The switches, charging contacts and rear sensors of a delivery robot's base sit in one face, which closes its welded body. Places are (x, z) in mm, x from the middle to the robot's left, z from the floor.

- Side skins end at x ±168; top at 342, chassis at 97.
- Two sensors, 18 diameter: (±15, 75).
- Charging contacts on raised rims 88 × 16, round-ended: (0, 103) and (0, 124).
- Emergency stop in a tube, 60 outside and 56 inside, welded on behind: (80, 167).
- Power button, 22 mm: (−112, 176). Charge socket, 12 mm: (−77, 176).
- Infrared receiver and aerials, behind a plastic pane 80 × 52: (0, 184).
- Vent plate, 190 × 84, laid on outside: centre (0, 284), M3 at (±89, ±36) from there. With it off, a driver must reach screws at (0, 292) and (0, 308).

White, wiped nightly. 300 a year.

The face is flat and full of openings, so it is a laser-cut blank of 1.2 mm DC01 without a fold; the side skins bring the corners. It is 336 mm wide and 245 high. A tab 120 mm wide runs down to z 58, because the two sensors sit below the chassis line.

The sensor holes are 18.3 mm, the button's 22.3 and the socket's 12.2. The stop's hole is 56 mm, the tube's bore, so the cup's wall runs on without a step. The contact slots are 0.4 mm larger than their rims, which leaves a web of 4.6 mm between them.

The pane's opening is 68 × 40 mm, with 6 mm all round for bonding. Steel would block the aerials there.

The vent's opening, 174 × 61 mm, spans z 253.5 to 314.5, so a driver reaches both screws. Four 4.2 mm holes take M3 clinch nuts for the plate.

The model, in CadQuery:

```python
"""Rear panel."""

import cadquery as cq

SKIN = 1.2
PLATE = 2
SIDES = (1, -1)
CLINCH = {3: (4.2, 6.3, 1.5), 4: (5.4, 7.9, 2), 5: (6.4, 8.7, 2), 6: (8.7, 11, 4)}  # shank, body, height
WIDTH = 360
LENGTH = 480
SIDE, END = WIDTH / 2, LENGTH / 2
SKIRT_Z = 97
DECK_Z = 342
RETURN_W = 12
REAR_WINDOW, REAR_WINDOW_Z = (68, 40), 184
TAB_X, TAB_Z = 60, 58
VENT_Z = 284
VENT_OPENING = (174, 61)
VENT_SCREWS = [(s * 89, VENT_Z + dz) for s in SIDES for dz in (-36, 36)]
STOP_AT = (80, 167)
STOP_CUP_D = 60
PANEL_HOLE = 22.3
POWER_AT, SOCKET_AT, SOCKET_D = (-112, 176), (-77, 176), 12
SONARS, SONAR_D = [(s * 15, 75) for s in SIDES], 18
CONTACT_Z = 113.5
CONTACT_PITCH = 21
CONTACT_RIM = (88, 16)


x = SIDE - RETURN_W
vent = (
    cq.Workplane("XZ", origin=(0, END, VENT_Z))
    .rect(*VENT_OPENING)
    .extrude(SKIN)
    .edges("|Y")
    .fillet(4)
)
panel = (
    cq.Workplane("XZ", origin=(0, END, 0))
    .polyline([(x, DECK_Z), (-x, DECK_Z), (-x, SKIRT_Z), (-TAB_X, SKIRT_Z), (-TAB_X, TAB_Z), (TAB_X, TAB_Z), (TAB_X, SKIRT_Z), (x, SKIRT_Z)])
    .close()
    .extrude(SKIN)
    .cut(vent)
    .pushPoints([(0, REAR_WINDOW_Z)])
    .rect(*REAR_WINDOW)
    .cutThruAll()
    .pushPoints([(0, CONTACT_Z + s * CONTACT_PITCH / 2) for s in SIDES])
    .slot2D(CONTACT_RIM[0] + 0.4, CONTACT_RIM[1] + 0.4)
    .cutThruAll()
)
for spots, d in ((VENT_SCREWS, CLINCH[3][0]), ([STOP_AT], STOP_CUP_D - 2 * PLATE), ([POWER_AT], PANEL_HOLE), ([SOCKET_AT], SOCKET_D + 0.2), (SONARS, SONAR_D + 0.3)):
    panel = panel.pushPoints(spots).circle(d / 2).cutThruAll()

result = panel
```
